Design the hand of a desk robot. It grips nothing: bags and signs are hung on it. The same hand should serve left and right.

Datum: middle of the wrist axis, hand hanging down.

- A metal U carries it, 25 mm wide along the axis and 21 mm front to back. Its flat underside lies 17.5 mm below the axis, with 3.4 mm holes 5 mm before and behind the middle.
- Round caps, 19.5 mm across, stand on the U's sides, out to 17.7 mm from the middle.
- A round handle of 12 to 26 mm must rest in it without falling through; a loop must hang on it too.
- Load 50 g. If the hand is blocked, the wrist pushes with 1.2 N·m.
- The thigh is about 40 mm inward of the wrist.
- It should look like a friendly two-fingered hand.
- 200 a year; indoor use.

Two curved fingers make a hook from both sides. They leave 10.8 mm between the tips, so a 12 mm handle rests on both, and 33 mm inside for the thick one. The hand is symmetrical, 58 mm wide, and fits either arm.

With the hand hanging down, the last links fall inward at 53°, and a loop laid over a plain one would slide off its tip. So each last link has a notch across its inner face, 4 mm wide and 3 mm deep, 1 mm below the lowest finger line. The notch's lower wall slopes away from the tip at 37° and holds a cord up to 3.5 mm thick. A 26 mm handle rests on the lower edges of both notches. Behind the notch at least 2.3 mm of plastic is left, about 6.5 mm wide. A blocked wrist's 18 N at the tip, 8 mm further on, loads it with about 9 MPa.

A blocked wrist pushes 1200 / 68 = 18 N at the tips. At the first finger line, 27 mm up, one finger has about 11 × 11 mm of section, and 18 × 27 N·mm gives about 2 MPa. Solid plastic isn't needed above that, so palm and first links are hollow with 1.8 mm walls. Each hollow opens under the metal U, where the loose powder gets out.

Between the hollows stands an 8 mm rib with two brass M3 inserts for the U. The pocket leaves 0.3 mm all round.

The lines across the fingers are only grooves. PA12 powder printing makes the hollows and hooked shape in one piece; paint finishes it.

The model, in CadQuery:

```python
"""Claw. A rigid claw; the lines across its fingers are grooves. It carries as a hook does: a handle of 12 to 26 mm lies on both fingertips, a loop hangs in the notch of one."""

import math
import cadquery as cq

SPAN = 21  # across the wrist servo, between the U's sides
SHEET, BEND_R = 2, 2
CHEEK_R = 10.5
FORK_PLAY = 0.04
FORK = SPAN + FORK_PLAY
YOKE_W = FORK + 2 * SHEET
ARM_YOKE = 15.5
YOKE_HOLES = [(0, -5), (0, 5)]
INSERT_M3 = 4
WALL = 1.8
PLAY = 0.3


def both_sides(corners):
    return corners + [(-x, y, z) for x, y, z in corners if x]


def front_and_back(corners):
    return corners + [(x, -y, z) for x, y, z in corners if y]


PALM = both_sides(front_and_back([(9.8, -12.8, -ARM_YOKE), (19.2, -9, -ARM_YOKE), (1.5, -10.5, -30), (11, -7, -30.2), (20, -8, -18)]))
WRIST_LUG = [(13.2, 10.6, 3), (13.2, 13.5, 3), (16, 10.6, 3), (16, 13, 3), (19.8, 10.6, -2), (19.8, 12.5, -2), (13.2, 5, -18), (13.2, 11, -18), (18.8, 5, -18), (18.8, 9, -18)]
FINGER = [((19.3, -16.6), (9, -29), 8), ((29.2, -41.3), (16.4, -41), 6.5), ((18.8, -62.8), (13.2, -57.2), 5), ((6.4, -68.9), (5.4, -67.7), 1.8)]
CLAW_RIB = 8  # holds the inserts
FINGER_GROOVE, FINGER_ROOT = 0.5, ((9.5, -31.5), (21, -18.5))  # a seam runs round each finger's root
LOOP_NOTCH = [(11.5, -57.8), (14.7, -60.2), (12.3, -63.4), (9.1, -61)]  # 4 wide and 3 deep in the last link's inner face; keeps a loop from sliding off the tip


def block(x, y, z):
    """A box between two values each of x, y and z."""
    return cq.Workplane(origin=(x[0], y[0], z[0])).box(x[1] - x[0], y[1] - y[0], z[1] - z[0], centered=False)


def prism_y(outline, half):
    return cq.Workplane("XZ").polyline(outline).close().extrude(half, both=True)


def hull_facets(corners):
    """The outlines of the flat faces around corners."""
    points = [cq.Vector(*corner) for corner in corners]
    count = len(points)
    normals = {}
    for i in range(count):
        for j in range(i + 1, count):
            for k in range(j + 1, count):
                normal = (points[j] - points[i]).cross(points[k] - points[i])
                if normal.Length < 1e-6:
                    continue
                normal = normal.normalized()
                heights = [(p - points[i]).dot(normal) for p in points]
                if min(heights) > -1e-6:
                    normal = normal * -1
                elif max(heights) > 1e-6:
                    continue  # corners on both sides
                normals[tuple(n for n, h in enumerate(heights) if abs(h) < 1e-6)] = normal

    outlines = []
    for members, normal in normals.items():
        ring = [points[n] for n in members]
        centre = sum(ring, cq.Vector(0, 0, 0)) * (1 / len(ring))
        u = (ring[0] - centre).normalized()
        v = normal.cross(u)
        outlines.append(sorted(ring, key=lambda p: math.atan2((p - centre).dot(v), (p - centre).dot(u))))
    return outlines


def faceted(corners, wall=0):
    """The convex body between corners; with wall, the room inside it."""
    faces = [cq.Face.makeFromWires(cq.Wire.makePolygon(outline, close=True)) for outline in hull_facets(corners)]
    body = cq.Workplane(obj=cq.Solid.makeSolid(cq.Shell.makeShell(faces)))
    if wall:
        for facet in body.faces().vals():
            normal = facet.normalAt()
            plane = cq.Plane(origin=facet.Center() - normal * wall, normal=normal)
            body = body.cut(cq.Workplane(plane).rect(200, 200).extrude(100))
    return body


FLAT = FORK / 2 - BEND_R  # half the flat of the U's underside


def finger_section(station, toward=None, shift=0, shrink=0):
    """The corners of a finger's section, moved by shift toward another station and drawn in by shrink."""
    outer, inner, half = cq.Vector(*station[0]), cq.Vector(*station[1]), station[2] - shrink
    if toward:
        outer, inner = [p + (cq.Vector(*q) - p).normalized() * shift for p, q in zip((outer, inner), toward)]
    side = (inner - outer).normalized()
    outer, inner = outer + side * shrink, inner - side * shrink
    bevel = min(2.2, (inner - outer).Length / 4)
    return front_and_back([(p.x, y, p.y) for p, y in ((outer, half * 0.6), (outer + side * bevel, half), (inner - side * bevel * 0.6, half), (inner, half * 0.7))])


def finger_seam():
    (x0, z0), (x1, z1) = FINGER_ROOT
    return (
        prism_y([(x0, z0), (x1, z1), (x1, z1 - 2 * FINGER_GROOVE), (x0, z0 - 2 * FINGER_GROOVE)], 20)
        .cut(faceted(PALM, FINGER_GROOVE))
        .cut(faceted(finger_section(FINGER[0]) + finger_section(FINGER[1]), FINGER_GROOVE))
    )


def claw_room():
    """The hollow in one side of the palm and in its finger's first link, open under the metal U to let the powder out"""
    seat = -ARM_YOKE - SHEET
    return (
        faceted(PALM, WALL)
        .union(faceted(finger_section(FINGER[0], FINGER[1], -3 * WALL) + finger_section(FINGER[1]), WALL))
        .cut(block((-30, CLAW_RIB / 2), (-20, 20), (-70, 0)))
        .cut(block((-30, 30), (-20, 20), (seat, 0)))
        .cut(block((FLAT, 30), (-20, 20), (seat - WALL, 0)))
    )


part = faceted(WRIST_LUG)
for k, (near, far) in enumerate(zip(FINGER, FINGER[1:])):
    part = part.union(faceted(finger_section(near, far, FINGER_GROOVE * (k > 0)) + finger_section(far, near, FINGER_GROOVE * (k < 2))))
    if k < 2:
        part = part.union(faceted(finger_section(far, near, 2, 0.9) + finger_section(far, FINGER[k + 2], 2, 0.9)))

part = (
    part.cut(cq.Workplane("YZ").circle(CHEEK_R).extrude(25))
    .cut(prism_y(LOOP_NOTCH, 20))
    .mirror("YZ", union=True)
    .union(faceted(PALM))
)
for hollow in (finger_seam(), claw_room()):
    part = part.cut(hollow).cut(hollow.mirror("YZ"))

part = part.cut(block((-YOKE_W / 2 - PLAY, YOKE_W / 2 + PLAY), (-CHEEK_R - PLAY, CHEEK_R + PLAY), (-ARM_YOKE - SHEET, 0)))
part = part.cut(cq.Workplane(origin=(0, 0, -ARM_YOKE - SHEET)).pushPoints(YOKE_HOLES).circle(INSERT_M3 / 2).extrude(-5.5))

result = part
```
